In a sack gripper a row of fingers swings under the sack, and two of these parts hang each row from its shaft; with two rows, 1200 are needed a year, fit for a flour mill. From the axis of the 20 mm shaft, which is gripped by a keyless bush of 32 mm outside diameter, two rails 20 mm high have their outer faces 36.35 mm out, at 65 and 137 mm down, and a 12.7 mm thick finger with M5 threads stands right behind them. If a finger tip is caught, 116 mm inward and 192 mm down, one part may have to carry the whole 92 N m with which the drive starts to open the row, and at the end of opening a polyurethane bumper meets its outer edge.

A flat plate in the finger's own plane carries this load on edge, so I laser-cut it from 12.7 mm 304, the finger's thickness, and tumble it.

A round hub of 54 mm surrounds the bush, whose seat is bored to size. From there the arm steps outward and runs down outside the rails, 18.65 mm wide, to 148 mm below the shaft. Two 5.5 mm holes drilled through its edge let long M5 screws clamp arm, rail and finger together, so no extra brackets are needed.

The upper hole is the weakest place. It leaves 7.2 mm of the thickness, or 417 mm³. The caught finger, held back along its path, bends it with about 79 N m, which is 189 MPa, only just under the 205 MPa at which 304 yields. But a tip that comes down on something flat as the row starts to open is pushed straight up, with 92 N m / 116 mm = 793 N. This acts 162 mm from the middle of the arm and bends the hole with 128 N m, which is 307 MPa, so the arm as drawn stays bent. It must be cut from duplex stainless steel 2205 of the same thickness instead, which yields at about 450 MPa. The outer edge is straight and gives the bumper a flat face.

CAD program (build123d, mm):

```python
"""Swing arm."""

import math
from dataclasses import dataclass
from functools import cache
from build123d import *

TINE_THICK = 12.7
TINE_BACK, RAKE_RAIL, RAKE_RAILS_AT = 30, (500, 20, 6.35), (-65, -137)
SWING_BACK = 55
BUSH_D = 32
BUSH_HUB = 54
PITCH = {3: 0.5, 4: 0.7, 5: 0.8, 6: 1.0, 8: 1.25, 10: 1.5, 12: 1.75, 16: 2.0}
TAP_DRILL = {3: 2.5, 4: 3.3, 5: 4.2, 6: 5.0, 8: 6.8, 10: 8.5, 12: 10.2, 16: 14.0}
CLEAR = {3: 3.4, 4: 4.5, 5: 5.5, 6: 6.6, 8: 9.0, 10: 11.0, 12: 13.5, 16: 17.5}
SINK = {4: 8, 5: 9.525, 6: 11.113, 8: 14.287, 10: 17.5, 12: 19.5}


def at(x, y, z, up=1):
    """A plane across Z through a point, looking up (1) or down (-1)."""
    return Plane((x, y, z), (1, 0, 0), (0, 0, up))


def outline(points, plane=Plane.XY):
    """A face through corners (x, y) or (x, y, radius); a negative radius is a chamfer."""
    corners, runs = [Vector(*p[:2]) for p in points], []
    for k, (point, corner) in enumerate(zip(points, corners)):
        a, b = (corners[k - 1] - corner).normalized(), (corners[(k + 1) % len(points)] - corner).normalized()
        radius, half = point[2] if len(point) > 2 else 0, math.radians(a.get_angle(b)) / 2
        back = radius / math.tan(half) if radius > 0 else -radius
        middle = [corner + (a + b).normalized() * (radius / math.sin(half) - radius)] if radius > 0 else []
        runs.append([corner + a * back, *middle, corner + b * back] if radius else [corner])
    edges = []
    for run, following in zip(runs, runs[1:] + runs[:1]):
        if len(run) > 1:
            edges.append(Edge.make_three_point_arc(*run) if len(run) == 3 else Edge.make_line(*run))
        edges.append(Edge.make_line(run[-1], following[0]))
    face = Face(Wire(edges))
    return plane.from_local_coords(face if face.normal_at().Z > 0 else -face)


def profile(points):
    """Half a round piece's section, as (radius, z), to be revolved about Z."""
    return outline(points, Plane.XZ)


def spun(points, plane=Plane.XY):
    return plane.from_local_coords(Solid.revolve(profile(points), 360, Axis.Z))


@dataclass(frozen=True)
class Seat:
    """A stepped bore under a face: (diameter, depth, fits) for each step, round a hole of diameter inner. A step that fits has a lead-in, so wide and so many degrees off the axis."""
    name: str
    plane: Plane
    steps: list
    inner: float = 0
    lead: float = 0.8
    slope: float = 45

    def solids(self):
        points, top = [(0, 0)], 0
        for d, depth, fits in self.steps:
            points += [(d / 2 + self.lead, -top), (d / 2, -top - self.lead / math.tan(math.radians(self.slope)))] if fits else [(d / 2, -top)]
            points.append((d / 2, -depth))
            top = depth
        return [spun([*points, (0, -top)], self.plane)]


@dataclass(frozen=True)
class Holes:
    """Holes under a face: drilled, reamed or tapped (d is then the thread), through or blind, with a counterbore (diameter, depth) or a lead-in."""
    name: str
    plane: Plane
    points: list
    d: float
    depth: float
    how: str = "drill"
    through: bool = False
    sink: tuple = None
    lead: float = 0

    @property
    def drilled(self):
        """How deep the drill's full diameter goes."""
        return self.depth + (0 if self.through else {"tap": 2 * PITCH.get(self.d, 0), "ream": 1.5, "drill": 0}[self.how])

    def solids(self):
        pilot = TAP_DRILL[self.d] if self.how == "tap" else self.d - 0.2 * (self.how == "ream")
        mouth = [(self.d / 2 + self.lead, 0), (self.d / 2, -self.lead)] if self.lead else [(self.d / 2, 0)]
        points = [(0, 0), (self.sink[0] / 2, 0), (self.sink[0] / 2, -self.sink[1]), (self.d / 2, -self.sink[1])] if self.sink else [(0, 0), *mouth]
        points.append((self.d / 2, -self.depth))
        if self.drilled > self.depth:
            points += [(pilot / 2, -self.depth), (pilot / 2, -self.drilled)]
        points.append((0, -self.drilled - (0 if self.through else 0.182 * pilot)))
        return [spun(points, self.plane.shift_origin(self.plane.from_local_coords(p))) for p in self.points]

    def places(self):
        """Where the screws' heads bear."""
        return [self.plane.location * Pos(*p, -self.sink[1] if self.sink else 0) for p in self.points]


def clearance(name, plane, points, thread, depth, sunk=0):
    return Holes(name, plane, points, CLEAR[thread], depth, through=True, sink=(SINK[thread], sunk) if sunk else None)


def machine(cuts):
    """Takes the machined features out of the part that is being built."""
    for cut in cuts:
        add(cut.solids(), mode=Mode.SUBTRACT)


def one(builder):
    """The builder's single solid, about its own origin."""
    (solid,) = builder.part.solids()
    return solid


def flat(face, thick, holes=(), cuts=()):
    """A plate with round holes (x, y, d)."""
    with BuildPart() as plate:
        extrude(face, thick)
        for x, y, d in holes:
            with Locations((x, y, thick)):
                Hole(d / 2)
        machine(cuts)
    return one(plate)


def edge_holes(x):
    """The plane of a plate's outer edge, in which the rails' screws lie along Y."""
    return Plane((x, 0, TINE_THICK / 2), (0, 1, 0), (1, 0, 0)), [(y, 0) for y in RAKE_RAILS_AT]


def bush_seat():
    return Seat("locking bush", at(0, 0, TINE_THICK), [(BUSH_D, TINE_THICK + 1, True)], BUSH_D - 2, 0.5)


def swing_arm_cuts():
    return [bush_seat(), clearance("rail screws", *edge_holes(SWING_BACK), 5, SWING_BACK - TINE_BACK - RAKE_RAIL[2])]


@cache
def make_swing_arm():
    inner, r, low = TINE_BACK + RAKE_RAIL[2], BUSH_HUB / 2, RAKE_RAILS_AT[1] - 11
    return flat(outline([(-r, r, r - 1), (-r, -r, r - 1), (20, -r, 14), (inner, -48, 8), (inner, low, 2), (SWING_BACK, low, 4), (SWING_BACK, -18, 30), (18, r, 24)]), TINE_THICK, cuts=swing_arm_cuts())


result = make_swing_arm()
```
